A fitter reaches the cables inside a robot's turning frame through a round hand hole in its deck. We need the lid for that hole.

- Hand hole: 120 diameter. All positions are from its centre.
- Four M6 threads on a 142 circle, at 45° to the frame's axes.
- The machined face round the hole is 166 across; stay within it.
- A foam gasket, 2.5 thick, lies under the lid. Washers on the screws hold it at 1.6, and it pushes back with about 0.05 MPa.
- The seal must stay closed between the screws, against dust.
- It comes off with a hex key, perhaps once a year.
- Quantity: 400 a year.

The only real load is the gasket, which tries to lift the lid between its screws. They stand 100 mm apart on the 142 circle. A lid of 164 diameter gives the foam a land 22 wide and stays 1 inside the machined face all round.

Taken as a strip 22 wide, the lid carries 1.1 N/mm. In 3 mm steel it bows by 5 × 1.1 × 100⁴ / (384 × 210,000 × 49.5) = 0.14 mm, and the foam is squeezed by 0.9, so the seal stays shut. A 1.5 mm sheet would bow eight times as much by the same sum, more than the whole squeeze.

So it is a flat disc of 3 mm S235, laser-cut with four 7 mm holes. They clear the M6 screws by 1 mm and leave 7.5 mm of metal to the rim. Nothing needs bending or machining.

CAD program (build123d, mm):

```python
"""Deck cover."""

import math
from collections import namedtuple
from build123d import *

Holes = namedtuple("Holes", "out level spots d depth kind sink", defaults=("drill", None))  # sink: spot face (d, height)
Bore = namedtuple("Bore", "out level at d depth cored above lead", defaults=(0, 0, 0))  # cored: the hole before it
Slot = namedtuple("Slot", "out level at size depth turn above", defaults=(0,))  # its flanks are finished to H7
Groove = namedtuple("Groove", "out level at d width")
PIPE = 16.7  # ISO 7-1, R 3/8
PITCH = {3: 0.5, 4: 0.7, 5: 0.8, 6: 1, 8: 1.25, 10: 1.5, 12: 1.75, 16: 2, PIPE: 1.337, 20: 2.5, 24: 3, 30: 2}  # M30 is fine
MIDDLE = (0, 0)


def polar(radius, angle, about=MIDDLE):
    return about[0] + radius * math.cos(math.radians(angle)), about[1] + radius * math.sin(math.radians(angle))


def ring(circle, count, first=0, about=MIDDLE):
    return [polar(circle / 2, first + 360 * k / count, about) for k in range(count)]


SHEET = 3
DECK_COVER = 164
DECK_HOLES = ring(142, 4, 45)
WAY = {"+X": Vector(1, 0, 0), "-X": Vector(-1, 0, 0), "+Y": Vector(0, 1, 0), "-Y": Vector(0, -1, 0), "+Z": Vector(0, 0, 1), "-Z": Vector(0, 0, -1)}
CUT = Mode.SUBTRACT


def spot(out, level, at=MIDDLE):
    return Vector({"X": (level, at[0], at[1]), "Y": (at[0], level, at[1]), "Z": (at[0], at[1], level)}[out[-1]])


def seat(out, level=0, at=MIDDLE):
    """The place of something that stands on a face, with its z along out."""
    return Plane(spot(out, level, at), x_dir=(0, 1, 0) if out[1] == "X" else (1, 0, 0), z_dir=WAY[out]).location


def seats(holes, lift=0):
    return [seat(holes.out, holes.level, at) * Pos(0, 0, lift) for at in holes.spots]


def tap_drill(d):
    return round(d - PITCH[d] + 0.01, 1)


def removed(cut):
    """The solids that a face, a seat, a pocket or a set of holes takes away."""
    if isinstance(cut, Holes):
        r, deep = cut.d / 2, cut.depth + 0.5 * ("through" in cut.kind)
        top = [(0, cut.sink[1]), (cut.sink[0] / 2, cut.sink[1]), (cut.sink[0] / 2, 0)] if cut.sink else [(0, 0)]
        under = {"tap": lambda: (tap_drill(cut.d) / 2, 2 * PITCH[cut.d]), "ream": lambda: (r - 0.1, 1)}.get(cut.kind)
        floor = [(under()[0], -deep), (under()[0], -deep - under()[1]), (0, -deep - under()[1])] if under else [(0, -deep)]
        profile, places = top + [(r, 0), (r, -deep)] * bool(deep) + floor, seats(cut)
    elif isinstance(cut, Bore):
        r, hub, top = cut.d / 2, max(-cut.cored / 2, 0), cut.above + 0.2
        wall = [(r + cut.lead, top), (r + cut.lead, 0), (r, -cut.lead)] if cut.lead else [(r, top)]
        profile, places = [(hub, top), *wall, (r, -cut.depth), (hub, -cut.depth)], [seat(cut.out, cut.level, cut.at)]
    elif isinstance(cut, Groove):
        profile, places = [(0, 0), (cut.d / 2, 0), (cut.d / 2, cut.width), (0, cut.width)], [seat(cut.out, cut.level, cut.at)]
    else:
        depth = getattr(cut, "depth", 0)
        with BuildPart(mode=Mode.PRIVATE) as pocket:
            with BuildSketch(Plane(seat(cut.out, cut.level, cut.at)).offset(-depth)):
                if isinstance(cut, Slot):
                    SlotOverall(*cut.size, rotation=cut.turn)
                else:
                    RectangleRounded(*cut.size, getattr(cut, "r", 1), rotation=getattr(cut, "turn", 0))
            extrude(amount=depth + cut.above + 0.2)
        return pocket.solids()
    hole = Solid.revolve(Face(Wire.make_polygon([(r, 0, z) for r, z in profile])), 360, Axis.Z)
    return [hole.moved(place) for place in places]


def machine(*cuts):
    """Cuts them into the part that is being built, one side after the other."""
    for side in dict.fromkeys(cut.out for cut in cuts):
        add([solid for cut in cuts if cut.out == side for solid in removed(cut)], mode=CUT)


size = DECK_COVER
thickness = SHEET
holes = [(7, DECK_HOLES)]
corner = 8
cuts = ()

with BuildPart() as piece:
    with BuildSketch():
        RectangleRounded(*size, corner) if isinstance(size, tuple) else Circle(size / 2)
        for d, places in holes:
            with Locations(*places):
                Circle(d / 2, mode=CUT)
    extrude(amount=thickness)
    machine(*cuts)

result = piece.part
```
